- Top cover of a 0.2 kg quadcopter, and half of its frame. 50,000 a year.
- Datum: midway between the rotor shafts, z from the floor, nose toward -y.
- Lower shell: seam at z 36, climbing to 43 between x 24 and 61. Its 1.7 mm screws come up at (±9.5, -60.3), (±17.4, -39), (±17.4, -20.5), (±17.4, 23.5), (±17, 45.5); in each arm 45.5 mm inboard of the shaft; in each pod 3.5 inboard, 8.2 to both sides. In each arm a collar, 5.5 mm outside and 3.8 inside, stands 1.5 mm up round the upper shell's boss.
- Deck: 1 mm plate, clamped between the shells at (±9.5, -60.3), (±17.4, 23.5) and (±17, 45.5), top z 37.
- Carriers: hold the bearing tubes and motors. The shells clamp their 1.2 mm flanges at the pod screws, top z 43.
- Shafts at (±77.8, ±77.8), arms 37.5° from x. Bearing tubes: 8 mm, up to z 58.4. Motors: 9 mm inboard, top z 54.5, 1.4 W heat each.
- Guard roots, 14.6 x 5.4 mm, enter each pod outside, on the seam; never upside down.
- Button: 12 mm along y, 6.4 across, at y -19.5. Its flange, 14 x 8.4 mm, lies under the skin, top z 46.8.
- GPS module: top z 48.3 at y 31.
- Light windows: on the seam in the nose side of each front arm, middle 39.8 mm inboard of the shaft; 22.5 x 3.2 mm, with a flange 24.5 x 4.6 x 1 mm inside. Behind each an LED board, 20 x 5 x 0.8 mm, its back 4.3 mm inside the arm's face.
- Bezel: its neck, 8 x 1.6 mm, passes through the nose on the seam.
- Grille: glued to a wall that rises at 45° from y 16, z 49.3. Its tongue, 14 mm wide and 1 mm thick, enters the wall at z 51.2.
- Blades sweep above z 61 near the shafts, above 58 beyond 13 mm.
- Landing: 20 N up on one pod.

The shell has to be light, carry arm bending and close over everything from above. ABS moulded with 1 mm walls does this. The mould parts along the seam, so bosses, ribs and the notches in the rim all draw downward.

The arms are deep, rounded channels. Screwed to the lower shell they become boxes, which carry the 20 N landing far better than two loose halves. The 3.6 mm bosses have 1.3 mm pilot holes and take the screws from below, so the top shows no heads.

The back dips to z 49.3 round the button and rises to about 53.7 over the GPS module. Each pod ends at z 58.6, just above the bearing tube and under the blades. Curved slots 1.1 mm wide lie over each motor and let its heat out, with finer slits in the pod's shoulder.

A 1 mm wide rib hangs in each guard socket and blocks a guard that is upside down. A collar under the skin guides the button.

The part in CadQuery (millimetres):

```python
"""Upper shell."""

import math
import cadquery as cq

ROTOR_XY = 77.8  # 220 across the diagonal
ARM_ANGLE = 37.5  # from the x axis
CORNERS = FRONT_RIGHT, FRONT_LEFT, REAR_LEFT, REAR_RIGHT = [(-1, -1), (1, -1), (1, 1), (-1, 1)]
WALL = 1.0
DRAFT = 0.6  # on bosses, their pilot holes and ribs
SHUT_OFF = 3  # draft where steel shuts on steel
PLAY = 0.1  # a side, round pieces that lie in a moulded seat
SEAM_BODY, SEAM_POD = 36, 43  # the seam between the shells climbs along the arms
SEAM_FROM, SEAM_TO = 24, 61  # x at which its climb starts and ends
NOSE_Y, TAIL_Y = -65.5, 61
END_CROWN, NOSE_EDGE, TAIL_EDGE = 300, 0.8, 3  # the end faces are crowned for draft
FUSELAGE = [
    (-67, 11.7, 18.6, 42.8, 0.91, 10.4),
    (-59, 14.3, 16.7, 45.2, 0.90, 12.1),
    (-51, 16.3, 15.2, 47.0, 0.90, 13.4),
    (-42, 17.9, 14.4, 48.1, 0.90, 14.2),
    (-31, 19.2, 14.0, 48.7, 0.89, 14.6),
    (-19, 19.9, 14.0, 49.4, 0.88, 14.6),
    (-6, 20.2, 14.0, 50.8, 0.86, 14.6),
    (7, 20.2, 14.1, 52.4, 0.84, 14.6),
    (19, 20.2, 14.8, 53.5, 0.82, 15.0),
    (30, 20.1, 16.0, 53.7, 0.81, 15.6),
    (39, 19.9, 16.6, 53.2, 0.81, 16.2),
    (46, 19.4, 16.9, 52.0, 0.81, 16.0),
    (52, 18.2, 17.5, 49.9, 0.81, 15.2),
    (56, 16.3, 18.8, 47.5, 0.81, 13.4),
    (59, 13.8, 20.8, 45.0, 0.81, 11.1),
    (62, 10.0, 24.2, 41.6, 0.81, 8.0),
]
ARM = [
    (-6, 6.2, 6.2, 37.0, 50.0),
    (-18, 6.4, 6.4, 35.4, 49.4),
    (-30, 6.7, 6.7, 33.4, 48.6),
    (-42, 7.4, 7.3, 31.2, 47.4),
    (-54, 8.3, 8.1, 28.9, 46.2),
    (-66, 9.5, 9.2, 26.2, 45.3),
    (-78, 12.0, 10.6, 23.4, 45.0),
    (-90, 17.0, 12.2, 20.6, 45.2),
]
ARM_FULL = 0.8
POD_BOTTOM, POD_TOP, POD_R = 33.5, 58.6, 12.5
POD = [
    (26, 10.6, 12.4, 10.4),
    (POD_BOTTOM, 11.9, 14.8, 11.7),
    (38, 12.3, 16.2, 12.1),
    (SEAM_POD, POD_R, 17.3, 12.3),
    (48, 12.2, 17.4, 12.0),
    (52.5, 11.7, 16.2, 11.4),
    (56, 11.2, 14.1, 10.8),
    (POD_TOP, 10.6, 11.8, 10.2),
]
POD_CROWN = [(56.9, 10.7, 13.1, 10.3), (POD_TOP, 10.3, 11.5, 9.9)]  # as POD; it stands in from the wall by a small step
POD_EDGE, POD_INNER_EDGE, POD_BLEND, ROOT_BLEND = 1.3, 1.8, 5.5, 3.5
SCOOP_HALF, SCOOP_FLOOR, SCOOP_CROWN, SCOOP_END = 14, 49.3, 0.6, 16  # the scoop in the back ends at the grille, which leans at 45 degrees
SPINE = [(-14, 2.8, 0.4), (0, 0.4, -0.03)]  # the ridge behind the button: y, half width, height over the scoop
PILOT = 1.3  # at the bottom of the drafted hole
BOSS_D = 3.6
PILOT_DEPTH = 5.4
NOSE_SCREW = (9.5, -60.3)
ROOT_SCREWS = [(17.4, -39), (17.4, -20.5), (17.4, 23.5), (17, 45.5)]
ARM_SCREW = -45.5  # along the arm
POD_SCREW = (-3.5, 8.2)
SOCKET_W, SOCKET_TOP = 14.8, 48.6  # for the guard
TOP_VENT_RADII, TOP_VENT_W, TOP_VENT_ARC = (6.0, 8.4), 1.1, 70
SHOULDER_VENTS, SHOULDER_VENT = ((6, 16.2), (17.5, 15.6), (29, 14.5)), (2.8, 0.8)  # angle and radius of each pair of slits
HUMP_VENT_X, HUMP_VENT_YS, HUMP_VENT = 15.8, (26, 37), (9, 0.8)
WINDOW_ENDS = ((-28.5, 6.65), (-51, 7.9))  # along the arm, and off its middle
WINDOW = (22.5, 3.2)
WINDOW_PAD = (28, 8.4)
WINDOW_PAD_HIGH = 0.3
WINDOW_SEAT, WINDOW_FLANGE = 1.3, (24.5, 4.6, 1.0)
LED_BOARD, LED_BOARD_BACK = (20, 5, 0.8), 4.3
BUTTON_Y = -19.5
BUTTON = (12, 6.4)
BUTTON_STOP = 47.2
GRILLE_TONGUE, GRILLE_TONGUE_AT = (14, 2, 1.0), 1.9  # up the leaning wall
BEZEL_NECK = 8
BEZEL_TAB_HIGH = 1.6
TUBE_D = 8
FLANGE_THICK = 1.2
GUARD_KEY, GUARD_KEY_X, GUARD_KEY_FOOT = (1.9, 1.0), 8.55, 47.1  # a rib in the socket, which stops a guard that is upside down
DECK_FORKS = ROOT_SCREWS[2:]
DECK_TOP = SEAM_BODY + WALL
PODS = [cq.Location((sx * ROTOR_XY, sy * ROTOR_XY, 0), (0, 0, 1), sy * (ARM_ANGLE if sx > 0 else 180 - ARM_ANGLE)) for sx, sy in CORNERS]
LEFT_PODS = PODS[1:3]
SIDES = (1, -1)


def tan(degrees):
    return math.tan(math.radians(degrees))


def polar(r, degrees):
    return r * math.cos(math.radians(degrees)), r * math.sin(math.radians(degrees))


def in_left_pods(piece):
    """A piece drawn round a rotor's axis, in both left pods."""
    return cq.Workplane().newObject([solid.moved(pod) for pod in LEFT_PODS for solid in piece.solids().vals()])


def seam_z(x):
    climb = (abs(x) - SEAM_FROM) / (SEAM_TO - SEAM_FROM)
    return SEAM_BODY + (SEAM_POD - SEAM_BODY) * min(max(climb, 0), 1)


def on_arm(corner, along, off):
    """A point of an arm, on the seam; off counts toward the nose or the tail."""
    x, y, _ = (PODS[2] * cq.Location((along, off, 0))).toTuple()[0]
    return cq.Vector(corner[0] * x, corner[1] * y, seam_z(x))


def peg(at, d, tip, root, draft=DRAFT):
    """An upright cone of diameter d at its tip, which thickens toward its root."""
    wide = d / 2 + abs(root - tip) * tan(draft)
    radii = (wide, d / 2) if root < tip else (d / 2, wide)
    return cq.Solid.makeCone(*radii, abs(root - tip), cq.Vector(*at, min(tip, root)), cq.Vector(0, 0, 1))


def block(at, size, tip, root, draft=DRAFT):
    """An upright block of that size at its tip, which thickens toward its root."""
    grow = 2 * abs(root - tip) * tan(draft)
    return (
        cq.Workplane("XY", origin=(*at, tip))
        .rect(*size)
        .workplane(offset=root - tip)
        .rect(size[0] + grow, size[1] + grow)
        .loft(ruled=True)
    )


def ring(poles):
    """A closed, smooth outline inside the polygon of its poles."""
    poles = [cq.Vector(pole) for pole in poles]
    around = poles + poles[:2]
    points = [(a + b * 4 + c) / 6 for a, b, c in zip(around, around[1:], around[2:])]
    tangents = [(poles[2] - poles[0]) / 2] + [None] * (len(points) - 1)
    parameters = [float(k) for k in range(len(points) + 1)]
    edge = cq.Edge.makeSpline(points, tangents=tangents, periodic=True, parameters=parameters, scale=False)
    return cq.Wire.assembleEdges([edge])


def section(a, b, bottom, top, upper, lower):
    """An upright outline that is widest at the seam points a and b. upper, lower: its corners, as shares of half width and height."""
    a, b = cq.Vector(a), cq.Vector(b)
    mid, half = (a + b) / 2, (b - a) / 2
    above, below = ([(0.985, 0.48 * up * high), (across, up * high), (0.68 * across * up**2, high)]
                    for high, (across, up) in ((top - mid.z, upper), (bottom - mid.z, lower)))
    side = [*below[::-1], (1.0075, -(above[0][1] + below[0][1]) / 4), *above]
    poles = [mid + half * u + cq.Vector(0, 0, v) for u, v in side] + [mid - half * u + cq.Vector(0, 0, v) for u, v in side[::-1]]
    return ring(poles[2:] + poles[:2])


def egg(z, out, back, half):
    """A level outline round a rotor's axis, drawn out toward the arm."""
    swell = 3 / (2 + math.cos(math.radians(30)))
    spokes = [polar(1, angle) for angle in range(90, 450, 30)]
    return ring([(swell * (out * c + (back - out) * min(c, 0) ** 3), swell * half * s, z) for c, s in spokes])


def inset(rows, wall, signs):
    """The rows of the room inside a wall; signs says which columns grow or shrink with it."""
    out = []
    for k, row in enumerate(rows):
        a, b = rows[max(k - 1, 0)], rows[min(k + 1, len(rows) - 1)]
        slopes = [(q - p) / (b[0] - a[0]) for p, q in zip(a, b)]
        out.append([v + s * wall * math.hypot(1, m) for v, s, m in zip(row, signs, slopes)])
    return out


def between_ends(wall):
    """All that lies between the crowned faces of nose and tail."""
    deep, high = polar(END_CROWN - wall, 8)
    nose, tail = NOSE_Y + END_CROWN - deep, TAIL_Y - END_CROWN + deep
    return (
        cq.Workplane("YZ")
        .moveTo(nose, SEAM_BODY + high)
        .threePointArc((NOSE_Y + wall, SEAM_BODY), (nose, SEAM_BODY - high))
        .lineTo(tail, SEAM_BODY - high)
        .threePointArc((TAIL_Y - wall, SEAM_BODY), (tail, SEAM_BODY + high))
        .close()
        .extrude(40, both=True)
    )


def behind_grille(offset):
    """All behind the leaning wall at the scoop's end, moved back by offset."""
    y = SCOOP_END + offset * math.sqrt(2)
    outline = [(y - 8, SCOOP_FLOOR - 8), (y + 16, SCOOP_FLOOR + 16), (y + 16, SCOOP_FLOOR - 8)]
    return cq.Workplane("YZ").polyline(outline).close().extrude(40, both=True)


def scoop(wall):
    half, edge = SCOOP_HALF + 0.4 * wall, SCOOP_FLOOR - SCOOP_CROWN - wall
    return (
        cq.Workplane("XZ", origin=(0, SCOOP_END + 12, 0))
        .moveTo(-half, edge)
        .threePointArc((0, SCOOP_FLOOR - wall), (half, edge))
        .lineTo(half + 8, edge + 8)
        .lineTo(-half - 8, edge + 8)
        .close()
        .extrude(64)
        .cut(behind_grille(wall))
    )


def fuselage(wall):
    return cq.Solid.makeLoft([section((-half, y, SEAM_BODY), (half, y, SEAM_BODY), belly, back, (full, full + 0.03), (corner / half, 1))
                              for y, half, belly, back, full, corner in inset(FUSELAGE, wall, (0, -1, 1, -1, 0, -1))])


def arm(wall):
    """The rear left arm."""
    return cq.Solid.makeLoft([section(on_arm(REAR_LEFT, along, -waist), on_arm(REAR_LEFT, along, end), under, top, (ARM_FULL,) * 2, (ARM_FULL,) * 2)
                              for along, waist, end, under, top in inset(ARM, wall, (0, -1, -1, 1, -1))])


def blend(body, other, joint, radius):
    """Two bodies joined with a fillet; joint is the middle of the loop where they meet."""
    return body.union(other).edges().filter(lambda edge: (edge.Center() - joint).Length < 11).fillet(radius)


def limb(wall):
    """The rear left arm, blended into its pod."""
    top = POD_TOP - wall if wall else POD_CROWN[0][0]
    pod = cq.Workplane(obj=cq.Solid.makeLoft([egg(*row) for row in inset(POD, wall, (0, -1, -1, -1))]).moved(PODS[2]))
    pod = pod.cut(cq.Workplane("XY", origin=(ROTOR_XY, ROTOR_XY, top)).box(60, 60, 20, centered=(True, True, False)))
    if not wall:
        pod = pod.union(cq.Solid.makeLoft([egg(*row) for row in POD_CROWN], True).moved(PODS[2]))
    pod = pod.faces(">Z").edges().fillet(POD_INNER_EDGE if wall else POD_EDGE)
    return blend(pod, arm(wall), on_arm(REAR_LEFT, -15.5, 0), POD_BLEND + wall)


def skin(wall):
    """The left half of the body, wall inside its outer face."""
    rear = limb(wall)
    body = cq.Workplane(obj=fuselage(wall)).intersect(between_ends(wall))
    body = body.faces(">Y").edges().fillet(TAIL_EDGE - wall)
    if not wall:
        body = body.faces("<Y").edges().fillet(NOSE_EDGE)
    for corner, one in ((REAR_LEFT, rear), (FRONT_LEFT, rear.mirror("XZ"))):
        body = blend(body, one, on_arm(corner, -74, 0), ROOT_BLEND + wall)
    left_half = cq.Workplane("XY").box(120, 240, 120, centered=(False, True, False))
    return body.intersect(left_half).cut(scoop(wall))


def above_seam(lift=0.0, reach=120):
    """The left half of all that lies above the seam."""
    far = SEAM_BODY + 45
    outline = [(x, seam_z(x) + lift) for x in (0, SEAM_FROM, SEAM_TO, reach)] + [(reach, far), (0, far)]
    return cq.Workplane("XZ").polyline(outline).close().extrude(reach, both=True)


def wall_between(outer, room, within):
    """The wall between an outer body and the room inside it, as far as it lies within a third."""
    outside = cq.Workplane("XY").box(300, 300, 300).cut(outer)
    return within.cut(cq.Compound.makeCompound([*outside.solids().vals(), *room.solids().vals()]))


def window_plane(corner, level=False):
    """The outer face of a front arm at its light window."""
    a, b = (on_arm(corner, *end) for end in WINDOW_ENDS)
    along = cq.Vector((a - b).x, (a - b).y, 0 if level else (a - b).z)
    return cq.Plane((a + b) / 2, along, cq.Vector(along.y, -along.x, 0) * corner[0])


def padded_skin():
    """The skin with the raised pad round the light window, and the ridge on its back."""
    spine = [cq.Wire.makePolygon([cq.Vector(0, y, SCOOP_FLOOR + high), cq.Vector(half, y, SCOOP_FLOOR - 0.1), cq.Vector(0, y, SCOOP_FLOOR - 0.5)], close=True)
             for y, half, high in SPINE]
    pad = (
        cq.Workplane(window_plane(FRONT_LEFT))
        .workplane(offset=-3)
        .placeSketch(cq.Sketch().rect(*WINDOW_PAD).vertices().fillet(2.5))
        .extrude(5)
        .intersect(cq.Workplane(obj=arm(-WINDOW_PAD_HIGH)).mirror("XZ"))
    )
    return skin(0).union(pad).union(cq.Solid.makeLoft(spine, True))


def light_holder(tip, root):
    """The seat of the light window, and two ribs that hold it and its board"""
    face = window_plane(FRONT_LEFT, level=True)
    flat = cq.Location(cq.Plane((face.origin.x, face.origin.y, 0), face.xDir, (0, 0, 1)))
    deep = LED_BOARD_BACK + WALL
    blocks = [block((0, WINDOW_SEAT - 2), (WINDOW_FLANGE[0] + 2, 4), tip, root),
              *(block((side * LED_BOARD[0] / 2, deep / 2), (2.2, deep), tip, root) for side in SIDES)]
    return cq.Workplane().newObject([one.val().moved(flat) for one in blocks])


def seam_notches():
    """Rooms for what the two shells trap between them: light window, LED board and the bezel's neck."""
    window = (
        cq.Workplane(window_plane(FRONT_LEFT))
        .workplane(offset=-WINDOW_SEAT)
        .slot2D(WINDOW[0] + 2 * PLAY, WINDOW[1] + 2 * PLAY)
        .extrude(3)
    )
    flange = (
        cq.Workplane(window_plane(FRONT_LEFT))
        .workplane(offset=-WINDOW_SEAT)
        .slot2D(WINDOW_FLANGE[0] + 2 * PLAY, WINDOW_FLANGE[1] + 2 * PLAY)
        .extrude(-WINDOW_FLANGE[2] - 2 * PLAY)
    )
    board = (
        cq.Workplane(window_plane(FRONT_LEFT, level=True))
        .workplane(offset=-LED_BOARD_BACK - PLAY)
        .rect(LED_BOARD[0] + 2 * PLAY, LED_BOARD[1] + 2 * PLAY)
        .extrude(LED_BOARD[2] + 2 * PLAY)
    )
    neck = cq.Workplane("XY", origin=(0, NOSE_Y, SEAM_BODY)).box(BEZEL_NECK + 2 * PLAY, 4, BEZEL_TAB_HIGH + 2 * PLAY)
    return window.union(flange).union(board).union(neck)


def shell_screws():
    """x, y, top of the lower post and foot of the upper boss, for the screws that close the shells on the left.
    At nose and tail the deck lies between, in the pods the carrier."""
    arms = [on_arm(corner, ARM_SCREW, 0).toTuple() for corner in (FRONT_LEFT, REAR_LEFT)]
    x, y = POD_SCREW
    pods = [(pod * cq.Location((x, y * side, 0))).toTuple()[0][:2] for pod in LEFT_PODS for side in SIDES]
    return ([(*at, SEAM_BODY, DECK_TOP) for at in (NOSE_SCREW, *DECK_FORKS)] + [(*at, SEAM_BODY, SEAM_BODY) for at in ROOT_SCREWS[:2]]
            + [(*at, at[2]) for at in arms] + [(*at, SEAM_POD - FLANGE_THICK, SEAM_POD) for at in pods])


def upper_room():
    """The room under the skin, less bosses, ribs and collars"""
    bosses = [peg((x, y), BOSS_D, foot - 3 if foot == SEAM_BODY else foot, POD_TOP + 1).cut(peg((x, y), PILOT, post + PILOT_DEPTH, foot - 4))
              for x, y, post, foot in shell_screws()]  # in the body the seam trims them
    key = block((GUARD_KEY_X + 2, 0), (GUARD_KEY[0] + 4, GUARD_KEY[1]), GUARD_KEY_FOOT, POD_TOP)  # the socket trims it
    collar = (  # guides the button
        cq.Workplane("XY", origin=(0, BUTTON_Y, BUTTON_STOP))
        .slot2D(BUTTON[0] + 2.4, BUTTON[1] + 2.4, 90)
        .extrude(4)
    )
    return (
        skin(WALL)
        .intersect(above_seam(-2))
        .cut(cq.Workplane().newObject(bosses))
        .cut(in_left_pods(key))
        .cut(light_holder(SEAM_BODY - 3, SOCKET_TOP + 3))
        .cut(collar)
    )


def top_vent(r):
    """A curved slot over the motor."""
    inner, outer = r - TOP_VENT_W / 2, r + TOP_VENT_W / 2
    start, end = 180 - TOP_VENT_ARC / 2, 180 + TOP_VENT_ARC / 2
    return (
        cq.Workplane("XY", origin=(0, 0, POD_TOP - 1.2))
        .moveTo(*polar(outer, start))
        .threePointArc(polar(outer, 180), polar(outer, end))
        .tangentArcPoint(polar(inner, end), relative=False)
        .threePointArc(polar(inner, 180), polar(inner, start))
        .tangentArcPoint(polar(outer, start), relative=False)
        .close()
        .extrude(2)
    )


def pod_holes():
    """Way for the carrier's tube, the slots over the motor and the slits in the pods' shoulders."""
    tube = cq.Workplane("XY", origin=(0, 0, POD_TOP - 1.2)).circle(TUBE_D / 2 + 2.5 * PLAY).extrude(2)
    slits = [cq.Workplane("XY", origin=(*polar(r, 180 + angle), SOCKET_TOP + 0.6)).slot2D(*SHOULDER_VENT, 180 + angle).extrude(10)
             for a, r in SHOULDER_VENTS for angle in (a, -a)]
    pieces = [tube, *(top_vent(r) for r in TOP_VENT_RADII), *slits]
    return in_left_pods(cq.Workplane().newObject([piece.val() for piece in pieces]))


def body_holes():
    return (
        cq.Workplane("XY", origin=(0, 0, BUTTON_STOP - 1.5))
        .pushPoints([(HUMP_VENT_X, y) for y in HUMP_VENT_YS])
        .slot2D(*HUMP_VENT, 90)
        .moveTo(0, BUTTON_Y)
        .slot2D(BUTTON[0] + 0.4, BUTTON[1] + 0.4, 90)
        .moveTo(0, SCOOP_END + GRILLE_TONGUE_AT + PLAY)  # window for the grille's tongue
        .rect(GRILLE_TONGUE[0] + 2 * PLAY, GRILLE_TONGUE[1] + 4 * PLAY)
        .extrude(10)
    )


def guard_sockets():
    guard_socket = block((POD_R - WALL, 0), (8, SOCKET_W), SOCKET_TOP, SEAM_POD - 2, SHUT_OFF)
    return in_left_pods(guard_socket.cut(block((GUARD_KEY_X, 0), GUARD_KEY, GUARD_KEY_FOOT, POD_TOP)))


half = (
    wall_between(padded_skin(), upper_room(), above_seam())
    .cut(seam_notches())
    .cut(guard_sockets())
    .cut(pod_holes())
    .cut(body_holes())
)

result = half.union(half.mirror("YZ"), glue=True)
```
